Wanted: the top closure of a drone's slide-in battery pack, 100,000 a year. The pack is never opened again.

Datum: z = 0 on the rim of the ABS tray; y forward, with the tray's front at y = 17.5.
- Tray outline: 30 mm wide back to y = −58.8, then a tail grip 10.8 mm wide at −59.6 and 13.2 mm at −66.3. Walls 1.1 mm.
- Cell, 27 mm wide with rounded edges: top at z = −0.8, from y = −56 to 4. Do not press on it.
- Circuit board: top at z = −4.5, from y = 5.3 to 16.3. It lies loose on ribs and must be held down. The thermistor's two leads are soldered through it at x = 5.2 and 6.8, y = 6.5, and their joints, about 1 mm across, stand on its top.
- Blade socket on the board, in the front wall: 8 mm wide, from y = 10.5 to 17.5, top at z = 0. The wall's notch, 8.4 mm wide, is open up to the rim.
- USB socket in the right wall at y = 10.8: top at z = −1.6. The wall's notch, 8.4 mm wide, is open up to the rim.
- The aircraft's roof over the pack is at z = 1.4. The pack is pushed in nose first, often without looking.

Only 1.4 mm is free above the rim, so the lid is a flat plate of 1.1 mm that follows the tray's outline, grip included. It is moulded in ABS like the tray, which lets the two be welded for good. Flat on flat, an ultrasonic weld would take only in patches, so the plate's underside has a pointed ridge, 0.3 mm high and 0.6 mm wide, along the middle of the rim, left out over the two notches. Melted, it spreads over the rim to a film of less than 0.1 mm, so the pack still has 0.2 mm under the roof, and the board less than 0.1 mm of play.

Everything else hangs from the plate:
- A cross rib 25 mm long reaches down to z = −4.5 at the board's rear edge and keeps the board on its ribs; the plate itself, over the blade socket, keeps the board's front down. The rib's front face is only 0.25 mm from the middle of the thermistor's leads, and would land on their solder joints and prop the lid up, so the rib has a gap from x = 4 to 8.
- Two lips, 1 mm thick and 0.8 mm deep, run along the inside of the side walls with 0.08 mm of gap. They centre the lid for welding and end level with the cell's top, outside its flat part.
- A short tab fills the notch above the USB socket down to z = −1.4, 0.2 mm clear of the socket.

The front upper edge is bevelled from about z = 0.5, about 1 mm back at the top, so that the pack finds its way under the roof.

CAD program (CadQuery, mm):

```python
"""Battery lid. z = 0 on the tray's rim."""

import math
import cadquery as cq

SMALL_T = 0.8
BATTERY_H = 13.5
BATTERY_WALL = 1.1
BATTERY_FRONT = 17.5
BATTERY_X = 15
BATTERY_PLAN = [(0, BATTERY_FRONT), (BATTERY_X - 0.5, BATTERY_FRONT), (BATTERY_X, BATTERY_FRONT - 1.1), (BATTERY_X, -58.8), (5.4, -59.6), (6.6, -66.3), (0, -66.3)]  # its tail is a grip
PACK_BOARD_SIZE, PACK_BOARD_Y, PACK_BOARD_Z = (27.4, 11), 10.8, 7.1
USB_W = 8
USB_H = 2.9
SOCKET_W = 8


def slope(degrees):
    return math.tan(math.radians(degrees))


def both_sides(half):
    """A whole outline, anticlockwise, from its right half given front to back. Middle points are dropped."""
    half = [p for p in half if p[0]]
    return half[::-1] + [(-x, y) for x, y in half]


def rectangle(x0, y0, x1, y1):
    return [(x0, y0), (x1, y0), (x1, y1), (x0, y1)]


def inset(outline, by):
    """An anticlockwise outline moved inward."""
    points, moved = [cq.Vector(x, y, 0) for x, y in outline], []
    for k, p in enumerate(points):
        a, b = (p - points[k - 1]).normalized(), (points[(k + 1) % len(points)] - p).normalized()
        step = cq.Vector(-a.y - b.y, a.x + b.x, 0) * (by / (1 + a.dot(b)))
        moved.append((p.x + step.x, p.y + step.y))
    return moved


def prism(outline, z0, z1, draft):
    """The outline at z0, narrowing toward z1 by the draft."""
    lower = [cq.Vector(x, y, z0) for x, y in outline]
    upper = [cq.Vector(x, y, z1) for x, y in inset(outline, abs(z1 - z0) * slope(draft))]
    polygons = [lower, upper]
    for k in range(len(lower)):
        polygons.append([lower[k - 1], lower[k], upper[k], upper[k - 1]])
    faces = [cq.Face.makeFromWires(cq.Wire.makePolygon(p, close=True)) for p in polygons]
    return cq.Workplane(obj=cq.Solid.makeSolid(cq.Shell.makeShell(faces)))


def block(x0, y0, x1, y1, z0, z1):
    return cq.Workplane("XY", origin=(x0, y0, z0)).box(x1 - x0, y1 - y0, z1 - z0, centered=False)


def rib(x0, y0, x1, y1, z0, z1):
    """A rib of that plan at its tip z0, growing toward its root z1."""
    return prism(rectangle(x0, y0, x1, y1), z0, z1, -0.6)


def across(profile, half=60):
    """A side profile (y, z) carried right across the body."""
    return cq.Workplane("YZ").polyline(profile).close().extrude(half, both=True)


edge, shelf = PACK_BOARD_Y - PACK_BOARD_SIZE[1] / 2, PACK_BOARD_Z + SMALL_T + BATTERY_WALL - BATTERY_H
half = BATTERY_X - BATTERY_WALL - 0.08
rim = both_sides(BATTERY_PLAN)

# along the middle of the tray's rim; it melts first in the ultrasonic weld
ridge = (
    prism(inset(rim, BATTERY_WALL / 2 - 0.3), 0, -0.3, 43)
    .cut(prism(inset(rim, BATTERY_WALL / 2 + 0.3), 0, -0.3, -43))
    # over the rim's two notches
    .cut(block(12, PACK_BOARD_Y - USB_W / 2 - 0.5, 16, PACK_BOARD_Y + USB_W / 2 + 0.5, -1, 1))
    .cut(block(-SOCKET_W / 2 - 0.5, 15, SOCKET_W / 2 + 0.5, 19, -1, 1))
)

lid = prism(rim, 0, BATTERY_WALL, 4).union(ridge)
lid = lid.cut(across([(BATTERY_FRONT + 0.1, 0.4), (BATTERY_FRONT + 0.1, 2), (BATTERY_FRONT - 2.7, 2)]))  # the nose's lead-in

lip = block(half - 1, -56, half, edge - 2, -0.8, 0)
lid = lid.union(lip).union(lip.mirror("YZ"))  # locating lips

for x0, x1 in ((-12.5, 4), (8, 12.5)):  # holds the board down, with a gap for the thermistor's joints
    lid = lid.union(rib(x0, edge - 0.05, x1, edge + 0.95, shelf, 0))

lid = lid.union(block(half - 0.3, PACK_BOARD_Y - USB_W / 2 - 0.15, half + BATTERY_WALL, PACK_BOARD_Y + USB_W / 2 + 0.15, shelf + USB_H + 0.2, 0))

result = lid
```
